This is the outer front and top of the chamber half of a bench evaporator's cabinet. Measure from its lower left front corner, seen from the front.

- Overall: 332 mm wide, 555 mm high, and 399 mm deep to the face where the rear panel seats.
- A side plate and a divider are welded inside its left and right edges. They will be cut to its side view.
- A door fills the lower left of the front: 289 mm wide and 370 mm high, open to the left and below. A door surround is welded behind the top and right edges of that opening.
- The rear panel takes one M4 screw, 143 mm from the left and 12 mm below the top.
- An inner chamber has its top front edge 35.6 mm behind the front and 525 mm up. It must clear.
- Solvent splashes; wiping with 70% ethanol.
- 200 a year.

Front and top are one sheet, so there is no seam between them to take in splashes. I use 1.2 mm DC01, laser cut, bent and rolled, then powder coated once the hood is welded.

The front runs into the top through a 100 mm outside radius. The chamber's edge lies 95.1 mm from the centre of that curve and the sheet's inside is at 98.8 mm, which leaves 3.7 mm. A radius of 110 mm would touch.

The door opening is cut from the lower left corner. A 43 mm strip remains on the right, enough to weld to both the door surround and the divider, and the sheet above the opening ties it to the top.

At the rear a 20 mm lip folds down. It stiffens the free edge and gives the rear panel a flat seat. A 5.4 mm hole in it takes a self-clinching M4 nut, because 1.2 mm of steel is too thin to tap.

The part in FreeCAD (millimetres):

```python
"""Hood skin. The origin lies 143 mm to the right of the brief's corner and 15 mm below it; y runs from the front to the rear."""

from math import sqrt

import FreeCAD as App
import Part
from FreeCAD import Vector

T = 1.2  # sheet; the inside radius of a bend is one thickness
LEFT, JAMB, SPLIT = -143, 146, 189
SILL, LINTEL, TOP, REAR = 15, 385, 570, 399
LIP = 20
HOOD_R = 100
NUT_HOLE_D = 5.4


def line(*points):
    return Part.makePolygon([Vector(LEFT, y, z) for y, z in points]).Edges


def bend(y, z, r, side):
    """A quarter circle about (y, z), from its front (-1) or rear (1) to its top."""
    d = r / sqrt(2)
    return [Part.Arc(Vector(LEFT, y + side * r, z),
                     Vector(LEFT, y + side * d, z + d),
                     Vector(LEFT, y, z + r)).toShape()]


# The side view of the sheet, from the sill over the hood to the rear lip and back
edges = line((0, SILL), (0, TOP - HOOD_R))
edges += bend(HOOD_R, TOP - HOOD_R, HOOD_R, -1)
edges += line((HOOD_R, TOP), (REAR - 2 * T, TOP))
edges += bend(REAR - 2 * T, TOP - 2 * T, 2 * T, 1)
edges += line((REAR, TOP - 2 * T), (REAR, TOP - LIP), (REAR - T, TOP - LIP), (REAR - T, TOP - 2 * T))
edges += bend(REAR - 2 * T, TOP - 2 * T, T, 1)
edges += line((REAR - 2 * T, TOP - T), (HOOD_R, TOP - T))
edges += bend(HOOD_R, TOP - HOOD_R, HOOD_R - T, -1)
edges += line((T, TOP - HOOD_R), (T, SILL), (0, SILL))
skin = Part.Face(Part.Wire(edges)).extrude(Vector(SPLIT - LEFT, 0, 0))

# Door opening
door = Part.makeBox(JAMB - LEFT + 1, T + 2, LINTEL - SILL + 1, Vector(LEFT - 1, -1, SILL - 1))

# Nut hole in the rear lip
nut_hole = Part.makeCylinder(NUT_HOLE_D / 2, 3 * T, Vector(0, REAR - 2 * T, TOP - 12), Vector(0, 1, 0))

result = skin.cut(door).cut(nut_hole)
Part.show(result)
```
